Background: at the tip of each arm of a six-rotor sprayer, one housing joins motor, speed controller and arm tube. 1,800 a year.

Datum: where the rotor's vertical axis crosses the tube's axis; x points outward.

- The tube is 30 mm across, comes from the -x side and ends at x = -63 mm. It must be held against turning too; a 2.5 mm spring pin crosses its wall from the -y side at x = -76 mm.
- The motor stands on top, with four M3 or M4 screws on any circle from 30 to 42 mm and a shaft end that needs a 22 mm opening. It lifts with 82 N.
- The speed controller, 80 x 38 x 22 mm, lies inside and carries up to 31 A, so air must pass.
- A removable floor, 2 mm thick, closes the underside with M3 button screws at (-55.5, ±15) and (46.5, ±11). The screws' heads may not stand out below the housing.
- Wires arrive through the tube.

Motor seat and tube bore must be true to each other, so both are cut in one block of 6061-T6, milled and anodised.

The body is 117 x 48 x 36 mm with 2 mm sides. Hollowed from below, it gives a room of 94 x 44 mm, 28 mm high over the floor. The room's corners have 5.2 mm radii for a 10 mm cutter. The floor's recess is 3.7 mm deep, so the screws' 1.65 mm heads stay inside.

The top is 4 mm thick. Four radial slots cover circles of 30 to 42 mm, and diagonal webs carry the seat between open windows. The slots are 4.5 mm wide, for M4. The 5.5 mm head of an M3 screw alone catches only 0.5 mm on either side, and would sink in and work loose, so M3 screws are fitted with washers of 7 x 0.5 mm under their heads, which catch 1.25 mm. On the 30 mm circle these still clear the shaft's opening by 0.5 mm. Washer and cap head take 3.5 mm of the 6 mm left over the speed controller. Each side has eight vents of 28 x 2 mm.

The collar grips 25 mm of tube in a 30.1 mm bore. It is slit underneath and drawn shut by two M3 screws. The pin then fixes the angle, so that the seat stays level. A 26 mm bore behind the tube's end lets the wires in.

The model, in CadQuery:

```python
"""Pod."""

import math

import cadquery as cq

TUBE_D = 30
OUTER_L = 200
SHEET = 2  # the floor's thickness
FIT = 0.1  # play of a tube in its open clamp
M3_CLEAR = 3.4
M3_HEAD_BORE = 6
M4_CLEAR = 4.5
SLIT, SAW_D, LEAD_IN = 1.2, 32, 0.5  # clamp slits and the saw whose arc ends them
TIGHT_CORNER = 2.1
WIDE_CORNER = 5.2
FLANGE_T = 9
SOCKET_D = 33
CABLE_BORE = 26
LUG_L = 8
LUG_H = 14
LUG_AT = 20
LUG_SEAT = 4
ROLL_PIN_D = 2.5
ROTOR_X = 272  # to the rotor from the face of the arm's hinge; the tube starts 9 from that face and is 200 long
POD_REAR, POD_SHOULDER, POD_NOSE, POD_W, POD_H = -62, 46, 55, 48, 36
POD_WALL, POD_TOP_T, POD_CHAMFER, COLLAR_L, COLLAR_LUG_L = 2, 4, 4, 26, 15
SEAT_BORE, SEAT_SLOT_R0, SEAT_SLOT_R1, SEAT_SLOT_W = 22, 15, 21, M4_CLEAR  # the motor's face: four M3, on washers of 7, or M4 on a circle of 30 to 42
VENT_L, VENT_W, VENT_PITCH, VENT_ROWS, VENT_X = 28, 2, 5, 4, (-31, 18)
HUB_R, WEB_X, REAR_WINDOW_X, SIDE_WINDOW_W = 15, 31, 45, 10  # four diagonal webs carry the seat
COLLAR_PIN_X = -76
ROOM_X0, ROOM_X1, LEDGE_T, FLOOR_RECESS = -52, 42, 6, 1.7  # room for the speed controller
FLOOR_SCREWS = [(-55.5, 15), (-55.5, -15), (46.5, 11), (46.5, -11)]

HINGE_SAW_Y = -(TUBE_D / 2 - 2 + SAW_D / 2)
COLLAR_END = POD_REAR - COLLAR_L
COLLAR_SEAT = FLANGE_T + OUTER_L - ROTOR_X
COLLAR_SCREWS = [COLLAR_END + LUG_L / 2, COLLAR_END + COLLAR_LUG_L - LUG_L / 2]
COLLAR_SAW = (POD_REAR - SAW_D / 2 - 1, HINGE_SAW_Y)
FLOOR_Z = -POD_H / 2 + FLOOR_RECESS


def pod_plan(z, rear, inset=0):
    """The pod from above: straight sides and an arched nose, closed by the rear points from +y to -y."""
    half, sag = POD_W / 2, POD_NOSE - POD_SHOULDER
    nose_r = (half**2 + sag**2) / (2 * sag)
    shoulder = POD_NOSE - nose_r + math.sqrt((nose_r - inset) ** 2 - (half - inset) ** 2)
    side = half - inset
    return (
        cq.Workplane("XY", origin=(0, 0, z))
        .polyline([(shoulder, side), *rear, (shoulder, -side)])
        .threePointArc((POD_NOSE - inset, 0), (shoulder, side))
        .close()
    )


inside, top = POD_W / 2 - POD_WALL, POD_H / 2
throat = inside - WEB_X + HUB_R
vee = [(WEB_X, inside), (HUB_R, throat), (HUB_R, -throat), (WEB_X, -inside)]

pod = (
    pod_plan(-top, [(POD_REAR, POD_W / 2), (POD_REAR, -POD_W / 2)])
    .extrude(POD_H)
    .edges("|Z")
    .edges(">X")
    .fillet(4)
    .edges("|Z")
    .edges("<X")
    .chamfer(POD_CHAMFER)
)
socket = cq.Workplane("YZ", origin=(COLLAR_END, 0, 0)).circle(SOCKET_D / 2).extrude(COLLAR_L)
lug = (
    cq.Workplane("XY", origin=(COLLAR_END, 0, -LUG_AT - LUG_L / 2))
    .box(COLLAR_LUG_L, LUG_H, LUG_AT * 0.7, centered=(False, True, False))
    .edges("|Y")
    .edges("<Z")
    .fillet(LUG_L / 2)
)
pod = pod.union(socket).union(lug)

# hollow from below, with a ledge at each end for the floor
floor_rear = POD_REAR + POD_WALL + 0.5
recess = (
    pod_plan(-top, [(floor_rear, inside), (floor_rear, -inside)], POD_WALL)
    .extrude(FLOOR_RECESS + SHEET)
    .edges("|Z")
    .fillet(WIDE_CORNER)
)
room = (
    cq.Workplane("XY", origin=((ROOM_X0 + ROOM_X1) / 2, 0, -top))
    .rect(ROOM_X1 - ROOM_X0, 2 * inside)
    .extrude(POD_H - POD_TOP_T)
    .edges("|Z")
    .fillet(WIDE_CORNER)
)
pod = pod.cut(recess).cut(room)

# the top: end windows, side windows and the motor seat
front = (
    pod_plan(top, vee, POD_WALL)
    .extrude(FLOOR_Z + SHEET + LEDGE_T - top)
    .edges("|Z")
    .fillet(WIDE_CORNER)
)
rear = (
    cq.Workplane("XY", origin=(0, 0, top))
    .polyline([(-x, -y) for x, y in vee] + [(-REAR_WINDOW_X, inside), (-REAR_WINDOW_X, -inside)])
    .close()
    .extrude(-POD_TOP_T)
    .edges("|Z")
    .fillet(TIGHT_CORNER)
)
half = SIDE_WINDOW_W / 2
side = (
    cq.Workplane("XY", origin=(0, 0, top))
    .polyline([(-half, HUB_R), (half, HUB_R), (half + inside - HUB_R, inside), (HUB_R - inside - half, inside)])
    .close()
    .extrude(-POD_TOP_T)
    .edges("|Z")
    .fillet(TIGHT_CORNER)
)
pod = pod.cut(front).cut(rear).cut(side).cut(side.rotate((0, 0, 0), (0, 0, 1), 180))

seat_bore = cq.Workplane("XY", origin=(0, 0, top)).circle(SEAT_BORE / 2).extrude(-POD_TOP_T)
seat_slots = (
    cq.Workplane("XY", origin=(0, 0, top))
    .polarArray((SEAT_SLOT_R0 + SEAT_SLOT_R1) / 2, 45, 360, 4)
    .slot2D(SEAT_SLOT_R1 - SEAT_SLOT_R0 + SEAT_SLOT_W, SEAT_SLOT_W)
    .extrude(-POD_TOP_T)
)
pod = pod.cut(seat_bore).cut(seat_slots)

# vents in both sides
vents = (
    cq.Workplane("XZ")
    .pushPoints([(x, (row - (VENT_ROWS - 1) / 2) * VENT_PITCH) for x in VENT_X for row in range(VENT_ROWS)])
    .slot2D(VENT_L, VENT_W)
    .extrude(POD_W, both=True)
)
pod = pod.cut(vents)

# the collar
tube_r = (TUBE_D + FIT) / 2
bore = (
    cq.Workplane("XY")
    .polyline(
        [
            (COLLAR_END, 0),
            (COLLAR_END, tube_r + LEAD_IN),
            (COLLAR_END + LEAD_IN, tube_r),
            (COLLAR_SEAT, tube_r),
            (COLLAR_SEAT, CABLE_BORE / 2),
            (ROOM_X0 + 1, CABLE_BORE / 2),
            (ROOM_X0 + 1, 0),
        ]
    )
    .close()
    .revolve(360, (0, 0, 0), (1, 0, 0))
)
roll_pin = cq.Workplane("XZ", origin=(COLLAR_PIN_X, 0, 0)).circle(ROLL_PIN_D / 2).extrude(SOCKET_D)
saw_end = COLLAR_END - SAW_D
slit = (
    cq.Workplane("XZ")
    .center((COLLAR_SAW[0] + saw_end) / 2, HINGE_SAW_Y)
    .slot2D(COLLAR_SAW[0] - saw_end + SAW_D, SAW_D)
    .extrude(SLIT / 2, both=True)
)
pod = pod.cut(bore).cut(roll_pin).cut(slit)

# across the slit: the M3 thread, the clearance hole, and a counterbore for the head
screws = [(x, -LUG_AT) for x in COLLAR_SCREWS]
reach = LUG_H / 2 + 1
threads = cq.Workplane("XZ").pushPoints(screws).circle(3 / 2).extrude(-reach)
clearance = cq.Workplane("XZ").pushPoints(screws).circle(M3_CLEAR / 2).extrude(reach)
heads = (
    cq.Workplane("XZ", origin=(0, -LUG_SEAT, 0))
    .pushPoints(screws)
    .circle(M3_HEAD_BORE / 2)
    .extrude(reach - LUG_SEAT)
)
pod = pod.cut(threads).cut(clearance).cut(heads)

floor_threads = (
    cq.Workplane("XY", origin=(0, 0, FLOOR_Z))
    .pushPoints(FLOOR_SCREWS)
    .circle(3 / 2)  # M3
    .extrude(SHEET + LEDGE_T + 2)
)
pod = pod.cut(floor_threads)

result = pod
```
